- Job: carries the left drive wheel of a 72 kg indoor robot, and lets it follow the floor by 3.3 degrees up and down. 3,000 a year.
- Datum: wheel axis at the gearbox's mounting face. x backward, y up, z outward, in mm.
- Gearbox: 60 square, back to z −58, with the motor behind it. Its pilot is 40 across and 3 long; four M5 threads lie on a 52 circle at 45 degrees.
- Wheel hub: bolted on from outside by the same screws. Flange 64, spigot 40 by 1.5 long.
- Pivot: 12 mm pin along z at x −140, y 18, in flanged bushes (16 outside, flange 1.6). The supports' inner faces are at z −60 and 7.
- Spring: pushes down at x 90, z −26.5. Its seat has a 34 flange with its underside at y 47, and a 19.8 plug.
- Floor plate: top at y −5, open for x ±84 from z −5 outward, and for x ±34 from there in to z −128, where gearbox and motor hang through.
- Wheel load at z 39: 250 N up with 125 N forward, or 160 N up with 80 N sideways at y −80.

The wheel hangs outside the arm, so the arm must resist twist as well as lift. I make it a channel of 5 mm mild steel, laser cut and bent, which sets the two pivot bushes 66 mm apart over their flanges. The bush holes are reamed in line after bending.

The outer cheek carries the gearbox and hub. Its 5 mm takes the 3 mm pilot and the 1.5 mm spigot in one 40.2 mm bore. The play in it lets their axes lie up to 0.2 mm apart, so the gearbox's shaft, which fits closely in the hub's axle, must line them up before the four screws are tightened. A sideways skid bends it most, just above the hub's flange: 160 N × 36.5 mm + 80 N × 112 mm = 14.8 N m. Over the flange's 64 mm width that is about 56 MPa.

This cheek reaches 36 mm below the axle, through the plate's opening. The inner cheek stops at x −50, 20 mm ahead of the gearbox, so that gearbox and motor pass behind it. The web lies 12 mm above the gearbox and has a 20 mm hole for the spring seat. Zinc plating protects it.

CAD program (build123d, mm):

```python
"""Left swing arm, drawn on the brief's datum: y is up. The names UP and DOWN stand for +z and -z, which are outward and inward here."""

import functools
import math
from build123d import *

def post(at, way, d, length, draft=0.0):
    """A round post or hole from a point along a direction. With draft it widens on the way."""
    plane = Plane(at, z_dir=way)
    return Solid.make_cone(d / 2, d / 2 + length * math.tan(math.radians(draft)), length, plane) if draft else Solid.make_cylinder(d / 2, length, plane)


M5_CLEAR = 5.5
UP = (0, 0, 1)
DOWN = (0, 0, -1)
THICK = 5


def bolt_circle(d, count=4, start=45):
    return [(d / 2 * math.cos(a), d / 2 * math.sin(a)) for k in range(count) for a in [math.radians(start + k * 360 / count)]]


DRIVE_X = 148
MOTOR_SIDE = 60
GEARBOX_LONG = 58
GEARBOX_PILOT = 40
GEARBOX_PCD = 52
PIVOT = (-140, 18)
SPRING_AT = 90
WEB_Y = 42
WEB_ENDS = (-158, 112)
SWING_WIDE = GEARBOX_LONG + THICK
BUSH_D = 16
SWING_X = DRIVE_X + THICK - SWING_WIDE / 2
SEAT_HOLE = 20


def fold(edge, width, thick, angle=90):
    """A bend of one thickness' radius, and the plane of the leg beyond it.
    Both planes lie on the bend's inside, with X along the bend and Y leading on; the sheet is below them."""
    hinge = Axis(edge.from_local_coords((0, 0, thick)), edge.x_dir)
    start = Plane(edge.from_local_coords((0, 0, -thick / 2)), edge.x_dir, edge.y_dir) * Face.make_rect(width, thick)
    leg = Plane(hinge.position - edge.z_dir.rotate(hinge, angle) * thick, edge.x_dir, edge.z_dir.rotate(hinge, angle))
    return Solid.revolve(start, angle, hinge), leg


def edge_at(at, onward, inward):
    """The plane where a bend starts: the sheet runs onward, and turns inward."""
    return Plane(at, Vector(onward).cross(Vector(inward)), inward)


def tab(edge, width, thick, length, holes=(), d=0, angle=90, corner=5, play=0):
    """A bent tab with round corners, and holes measured from the bend's end. With play they are slots."""
    bend, leg = fold(edge, width, thick, angle)
    with BuildPart() as part:
        with BuildSketch(leg) as outline:
            Rectangle(width, length, align=(Align.CENTER, Align.MIN))
            fillet(outline.vertices().group_by(Axis.Y)[-1], corner)
            for at in holes:
                with Locations(at):
                    if play:
                        SlotOverall(d + 2 * play, d, rotation=90, mode=Mode.SUBTRACT)
                    else:
                        Circle(d / 2, mode=Mode.SUBTRACT)
        extrude(amount=-thick)
        add(bend)
    return part.part


def holes(*groups):
    """Holes in the sketch in hand; each group is a diameter and its places."""
    for d, places in groups:
        with Locations(*places):
            Circle(d / 2, mode=Mode.SUBTRACT)


@functools.cache
def make_swing_arm_left():
    """A channel over the gearbox. Its deep cheek carries gearbox and hub, both cheeks the pivot's bushes, its web the spring."""
    (front, rear), inner, nose = WEB_ENDS, 2 * THICK - SWING_WIDE, PIVOT[1] - 14
    top, short = WEB_Y - THICK, -MOTOR_SIDE / 2 - 20
    with BuildPart() as arm:
        with BuildSketch(Plane.XZ.offset(-WEB_Y)):
            Polygon((front, inner + THICK), (rear, inner + THICK), (rear, -THICK), (front, -THICK), align=None)
            holes((SEAT_HOLE, [(SPRING_AT, SWING_X - DRIVE_X)]))
        extrude(amount=-THICK)
        with BuildSketch() as cheek:
            Polygon((front, top), (front, nose), (-60, nose), (-28, -36), (28, -36), (66, 12), (rear, 20), (rear, top), align=None)
            fillet(cheek.vertices().filter_by_position(Axis.Y, -40, top - 1), 10)
            holes((GEARBOX_PILOT + 0.2, [(0, 0)]), (M5_CLEAR, bolt_circle(GEARBOX_PCD)))
        extrude(amount=THICK)
        add(fold(edge_at(((front + rear) / 2, WEB_Y, -THICK), UP, (0, -1, 0)), rear - front, THICK)[0])
        add(tab(edge_at(((front + short) / 2, WEB_Y, inner + THICK), DOWN, (0, -1, 0)), short - front, THICK, top - nose, corner=10))
        add(post((*PIVOT, THICK), DOWN, BUSH_D, SWING_WIDE), mode=Mode.SUBTRACT)
    return arm.part


result = make_swing_arm_left()
```
